A thermal camera looks out through a germanium disc that is cemented into a round carrier from behind. If something hits the disc from outside, the cement alone should not have to hold it.

Datum: carrier's axis and inner face, seen from outside.
- The disc is 44 across and 6 thick, flush with the inner face, centred at X 7, Y -9.
- The opening in front of it is 32 across.
- Three M3 threads lie on radius 30, at 53°, 128° and 203°.
- A ring nut of 72 bore surrounds the space behind the carrier.
- The lens, 38 across and in line with the disc, begins 5 behind the face.
- Knock: 200 N on the disc.
- Dry, inside a sealed housing. 100 a year.

The disc needs a rim behind it that leaves the view free. A flat plate across the carrier gives this, held by the three M3 threads.

Its hole is 38 across. That is wider than the 32 mm opening in front, so it does not narrow the view, and it leaves a lip 3 mm wide under the whole edge of the disc. The lip has an area of π/4 × (44² - 38²) = 386 mm², so 200 N presses the brittle germanium with only 0.5 MPa on average.

The knock also bends the plate, since the disc's centre lies 19.2 mm outside the line through the two nearest screws. Along that line, 61.5 mm of plate is left between and beside the screw holes, so the stress is 200 × 19.2 / (61.5 × 2² / 6) = 94 MPa. Where the large hole narrows the plate it reaches about 103 MPa. 5052-H32 yields at about 190 MPa, so the plate holds.

The plate is 2 mm thick, which leaves 3 mm to the lens. At 70 across it passes the ring nut with 1 mm all round. The hole sits off centre, and at least 4.6 mm of plate remains between it and the rim. That narrow place lies away from all three screws.

Inside a dry housing it needs no coating. It is laser-cut from 5052-H32 sheet and then tumbled, since a burr on the hole's rim would press on the brittle disc at a point.

The part in FreeCAD (millimetres):

```python
"""Germanium plate. Backs the cemented window against a knock from outside.

Z points outward: the face at z = 2 lies on the carrier's inner face, and z = 0 looks at the lens.
"""

import math

import FreeCAD as App
import Part
from FreeCAD import Vector

CLEAR = {3: 3.4, 4: 4.5, 5: 5.5, 6: 6.6, 8: 9, 10: 11}
WINDOW_D = 70
THERMAL_AT = (7, -9)
GERMANIUM, RETAINER_T, RETAINER_R, RETAINER_ANGLES = (44, 6), 2, 30, (53, 128, 203)


def polar(r, angle):
    return r * math.cos(math.radians(angle)), r * math.sin(math.radians(angle))


def holes(shape, z, spots, d, depth):
    """Holes into a face, against its normal."""
    return shape.cut([Part.makeCylinder(d / 2, depth, Vector(x, y, z - depth)) for x, y in spots])


RETAINER_SPOTS = [polar(RETAINER_R, a) for a in RETAINER_ANGLES]

part = Part.makeCylinder(WINDOW_D / 2, RETAINER_T)
part = holes(part, RETAINER_T, [THERMAL_AT], GERMANIUM[0] - 6, RETAINER_T)
part = holes(part, RETAINER_T, RETAINER_SPOTS, CLEAR[3], RETAINER_T)

result = part.removeSplitter()
Part.show(result)
```
